Bottom of a robot's base, carrying its electrics; 120 a year. Datum: middle of the base's width, 251 behind its front edge, x right, y back, mm.

- Base outline: x ±650, y −251 to 330.
- Walls, 20 wide, start at x −650, −410, 97, 630; M5 threads at x −637, −397, 110, 637 and y −205, 20, 165, 310.
- Feet, 46 across, M4: x −545, −380, 127, 614; y −228, 290. Each takes 400 N, except at −545.
- M4 units: drives (−320/−230/−140/−50, 130) and shunt (152, 170), y±55; supplies (250, 190) x±64 y±75 and (250, −150) x±55; controller (470, 105) x±55 y±66; rail (470, −110) x±90; air units (−540, 100), (−540, 185), (−560, 250), x±32.
- M3 board (−180, −120): x 0/±75, y±45.
- Earth, M4: (580, 250), (570, 205).

This is a flat plate whose work lies in its hole pattern, so I cut it by laser from 6061-T6 and tap the small holes afterwards. Aluminium keeps it to 1.3 x 0.58 x 0.004 x 2,700 = 8 kg.

Thickness is the free choice. At 4 mm an M4 thread has 5.7 turns, enough for light units without nuts underneath. The loaded feet stand at most 16 mm from a wall. Taken over a foot's own 46 mm, the bending is 400 x 16 / 123 = 52 MPa, well below yield.

Sixteen clear holes of 5.5 mm take the wall screws from below. Fourteen have cap screws, whose 8.5 mm heads clear the feet by at least 1.3 mm. The other two would foul: at (−380, 290) and (127, 290) a foot's middle is 26.2 mm from a screw's, but 23 + 4.25 = 27.25 mm is needed, so foot and cap head would overlap by 1 mm. The feet's places are given, so I countersink these two screw holes, at (−397, 310) and (110, 310), from below to 11.2 mm after cutting. They take flat-head screws M5 x 12, ISO 10642, which lie flush, and the foot's edge passes over them. The cone is (11.2 − 5.5) / 2 = 2.85 mm deep, within the 4 mm plate. The feet, units and earth points get M4 threads right through, and the board six M3. The plate covers the full base outline, 1,300 x 581 mm, so it closes the walls without a frame.

The part in CadQuery (millimetres):

```python
"""Floor."""

import cadquery as cq


def pm(half, middle=0):
    return (middle - half, middle + half)


def grid(first, second):
    return [(a, b) for a in first for b in second]


CLEAR = {3: 3.4, 4: 4.5, 5: 5.5, 6: 6.6, 8: 9}
BASE_W, BASE_FRONT, BASE_REAR = 1300, -251, 330
FLOOR_T = 4
WALL_SCREW_IN = 13
WALL_SCREWS_Y = (-205, 20, 165, 310)
WALLS = ((-BASE_W / 2, 1), (-410, 1), (97, 1), (BASE_W / 2, -1))  # one face of each wall, and the way its thickness goes from there
WALL_SCREWS = [(x + way * WALL_SCREW_IN, y) for x, way in WALLS for y in WALL_SCREWS_Y]
FEET = grid((-545, -380, 127, 614), (-228, 290))
SUNK_SCREWS = [(x + way * WALL_SCREW_IN, WALL_SCREWS_Y[-1]) for x, way in WALLS[1:3]]  # flat heads, flush: a foot's edge lies over each
DRIVES = [(x, 130) for x in (-320, -230, -140, -50)]
DRIVE_HOLES, SHUNT = grid((0,), pm(55)), (152, 170)
SUPPLY_48, SUPPLY_24, CONTROLLER, DIN_RAIL = (250, 190), (250, -150), (470, 105), (470, -110)
SUPPLY_48_HOLES, SUPPLY_24_HOLES = grid(pm(64), pm(75)), grid(pm(55), (0,))
CONTROLLER_HOLES, DIN_HOLES = grid(pm(55), pm(66)), grid(pm(90), (0,))
BOARD = (-180, -120)
BOARD_W = 160
BOARD_D = 100
BOARD_HOLES = grid(pm(BOARD_W / 2 - 5), pm(BOARD_D / 2 - 5)) + grid((0,), pm(BOARD_D / 2 - 5))
VALVES, EJECTOR, DUMP_VALVE, AIR_HOLES = (-540, 100), (-540, 185), (-560, 250), grid(pm(32), (0,))
INLET_X = 580
EARTH = {  # anodising insulates: at each earth point the thread is masked, and a serrated washer cuts through under the tag
    "floor": (INLET_X, BASE_REAR - 80),
    "deck lead": (570, 205),  # takes the earth lead of the deck above
}


def about(centre, points):
    return [(centre[0] + a, centre[1] + b) for a, b in points]


def sink(spots, d, mouth):
    """Countersinks that open downwards at the underside."""
    cone = cq.Solid.makeCone(mouth / 2, d / 2, (mouth - d) / 2)
    return cq.Workplane("XY").pushPoints(spots).eachpoint(cone)


units = [(at, DRIVE_HOLES) for at in (*DRIVES, SHUNT)] + [(at, AIR_HOLES) for at in (VALVES, EJECTOR, DUMP_VALVE)]
units += [(CONTROLLER, CONTROLLER_HOLES), (DIN_RAIL, DIN_HOLES), (SUPPLY_48, SUPPLY_48_HOLES), (SUPPLY_24, SUPPLY_24_HOLES)]

floor = (
    cq.Workplane("XY", origin=(0, BASE_FRONT, 0))
    .box(BASE_W, BASE_REAR - BASE_FRONT, FLOOR_T, centered=(True, False, False))
    .edges("|Z")
    .fillet(1)
    .faces(">Z")
    .workplane(origin=(0, 0, FLOOR_T))
    .pushPoints(WALL_SCREWS)
    .hole(CLEAR[5])
    .pushPoints([p for at, holes in units for p in about(at, holes)])
    .hole(4)
    .pushPoints([EARTH["floor"], EARTH["deck lead"]])
    .hole(4)
    .pushPoints(about(BOARD, BOARD_HOLES))
    .hole(3)
    .pushPoints(FEET)
    .hole(4)
    .cut(sink(SUNK_SCREWS, CLEAR[5], 2.24 * 5))
)

result = floor
```
